A robot hand stands on a bench box, and this plate closes the box from below and carries the controller board. Datum: the plate's centre on the table, z up.

- Box: 115 × 108 mm outside, corners 3 mm, walls 2 mm, lower edge at z = 5. M2.5 × 6 screws come down through 1.8 mm ears at (±54.25, ±50.75). The plate must centre the box sideways.
- Board: underside at z = 6, M2.5 × 6 screws through 1.6 mm at (±41, −40), (±41, 17), (−18, 46) and (22, 46). Solder tails need 2.5 mm below it.
- Four stick-on rubber feet, 8 mm across and 2.2 mm high, at (±49.5, ±41), standing on the table. They must not be pushed off sideways.
- Load: 0.9 kg in all, indoors.
- Ten a year.

The load is under 9 N on four feet, so stiffness is easy and price decides: PLA, printed flat on the bed without a tool.

The underside lies at z = 0.8. The feet sit in 8.6 mm recesses, 1.4 mm deep, whose rims take a sideways push, and they still stand 0.8 mm proud. The floor is 2.4 mm thick, with 1 mm left above each foot.

PLA threads would wear with repeated opening, so all ten screws go into threaded inserts, 4 mm long, in 3.5 mm holes. The rim is 4.2 mm thick to hold the corner ones. Inside it the floor drops to z = 3.2, which leaves 2.8 mm under the board for solder tails. Six posts of 7 mm rise from there to z = 6 and give the board's inserts their depth.

Two lips, 70 mm long and 1.6 mm high, stand 0.3 mm inside the box's side walls and centre it before the screws go in.

The part in CadQuery (millimetres):

```python
"""Bottom plate."""

import cadquery as cq

BOX_W = 115
BOX_D = 108
BOX_WALL = 2
NOTCH = 6.5
PLATE_T, PLATE_FLOOR, PLATE_LIFT = 5, 3.2, 0.8  # heights of the plate's rim, floor and underside
FEET, BUMPER_D, BUMPER_H = [(x * 49.5, y * 41) for x in (-1, 1) for y in (-1, 1)], 8, 2.2  # rubber feet
CORNER_SCREWS = [(x * (BOX_W - NOTCH) / 2, y * (BOX_D - NOTCH) / 2) for x in (-1, 1) for y in (-1, 1)]
PCB_Y = 3
PCB_Z = 6
PCB_HOLES = [(x, y) for x in (-41, 41) for y in (-43, 14)] + [(-18, 43), (22, 43)]


def rods_z(spots, z, d):
    """Bosses or holes along z, at each (x, y)."""
    return cq.Workplane("XY", origin=(0, 0, z[0])).pushPoints(spots).circle(d / 2).extrude(z[1] - z[0])


PCB_SCREWS = [(x, y + PCB_Y) for x, y in PCB_HOLES]

piece = (
    cq.Workplane("XY", origin=(0, 0, PLATE_LIFT))
    .box(BOX_W, BOX_D, PLATE_T - PLATE_LIFT, centered=(True, True, False))
    .edges("|Z")
    .fillet(3)
    .faces("<Z or >Z")
    .edges()
    .chamfer(0.5)
)
pocket = (
    cq.Workplane("XY", origin=(0, 0, PLATE_FLOOR))
    .box(BOX_W - 8, BOX_D - 8, PLATE_T, centered=(True, True, False))
    .edges("|Z")
    .fillet(10)
)
piece = piece.cut(pocket)

# lips that locate the box
lip_in, lip_out = BOX_W / 2 - 4, BOX_W / 2 - BOX_WALL - 0.3
lips = (
    cq.Workplane("XY", origin=(0, 0, PLATE_T))
    .rarray(lip_in + lip_out, 1, 2, 1)
    .rect(lip_out - lip_in, 70)
    .extrude(1.6)
)

result = (
    piece.union(lips)
    .union(rods_z(PCB_SCREWS, (PLATE_FLOOR, PCB_Z), 7))
    .cut(rods_z(PCB_SCREWS + CORNER_SCREWS, (0, PCB_Z), 3.5))
    .cut(rods_z(FEET, (0, BUMPER_H), BUMPER_D + 0.6))
)
```
